Drives the output gear of a steering servo. Heights are from this pinion's lower thrust face, on its pin's axis.
- Pin: fixed, hardened, 1.99 mm across. Upper thrust face at 6.6 mm.
- Output gear: aluminium, 32 teeth, module 0.5, 20 degrees, shift -0.3, teeth 0.01 mm thin; 11.0 mm away, from 0.05 to 4.05 mm. Ratio 32:12.
- Input wheel: 2 mm thick, from 4.45 to 6.45 mm, to be joined rigidly to this pinion.
- A gear 10 mm across turns 9.0 mm away on the other side.
- Tooth load at stall: 113 N, either way; 0.32 N m; 267 rpm.
- Centres are moulded and may come 0.08 mm short.
- Bores under 3 mm cannot be honed here.
- Greased; 30,000 needed yearly.

The softer mate decides the steel. Against aluminium, 113 N on a 4 mm face gives about 845 MPa of contact stress, and 42CrMo4 bought quenched and tempered first yields near 1,250. Hardening is not needed, and without a quench the reamed 2.02 mm bore keeps its size.

The 12 teeth have +0.3 shift and measure 7.3 mm over the tips, 0.35 mm clear of the neighbouring gear. They are cut 0.05 mm thin. With the mate's 0.01 that is 0.06 mm of backlash, and the flanks meet only when the centres are 0.06 / (2 tan 20°) = 0.08 mm short. I thin the steel teeth because the aluminium ones are weaker.

The length is 6.45 mm, with 0.15 mm of float. The top 2 mm is turned down and ground to 5.92 mm over the teeth, so the input wheel presses on 0.02 mm tight and is keyed by them.

CAD program (CadQuery, mm):

```python
"""Third pinion. Cut from steel that is sold quenched and tempered, so that no quench moves its bore."""

import math
import cadquery as cq

UPPER_SEAM = 23.5
LEAD_IN = 0.3
DECK = UPPER_SEAM
PRESSURE_ANGLE = 20
THIN_BACKLASH = 0.05
PINION_3 = (0.5, 12, 0.3, THIN_BACKLASH)
FACE_1 = 1
FACE_2 = 1.3
FACE_3 = 2
OUTPUT_FACE = 4
STUB_3 = (5.9, 5.2)
STUB_PRESS = 0.02
END_PLAY = 0.05
GEAR_GAP = 0.4
EDGE = 0.1
PINION_BORE = 2.02  # as reamed, before the wheel's press closes it slightly; too small to hone
BUSH_FLANGE_T = 0.25
GEAR_1_Z = DECK + BUSH_FLANGE_T
WHEEL_2_Z = GEAR_1_Z + FACE_1 + GEAR_GAP
PINION_3_Z = WHEEL_2_Z + FACE_2 + GEAR_GAP
OUTPUT_Z = PINION_3_Z + END_PLAY
OUTPUT_TOP = OUTPUT_Z + OUTPUT_FACE
GEAR_TOP = OUTPUT_TOP + GEAR_GAP + FACE_3
PINION_3_L = GEAR_TOP - PINION_3_Z


def polar(radius, angle):
    return radius * math.cos(angle), radius * math.sin(angle)


def tip_diameter(gear):
    module, teeth, shift, _ = gear
    return module * (teeth + 2 + 2 * shift)


def gear_outline(gear):
    """Involute teeth, the first on +x."""
    module, teeth, shift, backlash = gear
    pressure, pitch_r = math.radians(PRESSURE_ANGLE), module * teeth / 2
    base_r = pitch_r * math.cos(pressure)
    tip_r = tip_diameter(gear) / 2
    root_r = pitch_r - module * (1.25 - shift)
    thickness = module * (math.pi / 2 + 2 * shift * math.tan(pressure)) - backlash

    def involute(radius):
        angle = math.acos(min(1, base_r / radius))
        return math.tan(angle) - angle

    def flank(middle, side, radius):
        return polar(radius, middle + side * (thickness / 2 / pitch_r + involute(pitch_r) - involute(radius)))

    step = 2 * math.pi / teeth
    middle_r = (base_r + tip_r) / 2
    plan = cq.Workplane("XY").moveTo(*flank(0, -1, root_r))
    for middle in (k * step for k in range(teeth)):
        plan = (
            plan.lineTo(*flank(middle, -1, base_r))
            .threePointArc(flank(middle, -1, middle_r), flank(middle, -1, tip_r))
            .threePointArc(polar(tip_r, middle), flank(middle, 1, tip_r))
            .threePointArc(flank(middle, 1, middle_r), flank(middle, 1, base_r))
            .lineTo(*flank(middle, 1, root_r))
            .threePointArc(polar(root_r, middle + step / 2), flank(middle + step, -1, root_r))
        )
    return plan.close()


def section(points):
    """Half the section of a round piece, as (diameter, z)."""
    return cq.Workplane("XZ").polyline([(d / 2, z) for d, z in points]).close()


gear = PINION_3
length = PINION_3_L
bore = PINION_BORE

# the upper end is turned down to enter the wheel
spigot, shoulder = STUB_3[0] + STUB_PRESS, length - FACE_3
outside = tip_diameter(gear) + 1
turning = section([
    (spigot - 2 * EDGE, length),
    (spigot, length - LEAD_IN),
    (spigot, shoulder),
    (outside, shoulder),
    (outside, length),
]).revolve(360, (0, 0, 0), (0, 1, 0))

reaming = section([
    (0, 0),
    (bore + 2 * EDGE, 0),
    (bore, EDGE),
    (bore, length - EDGE),
    (bore + 2 * EDGE, length),
    (0, length),
]).revolve(360, (0, 0, 0), (0, 1, 0))

result = gear_outline(gear).extrude(length).cut(turning).cut(reaming)
```
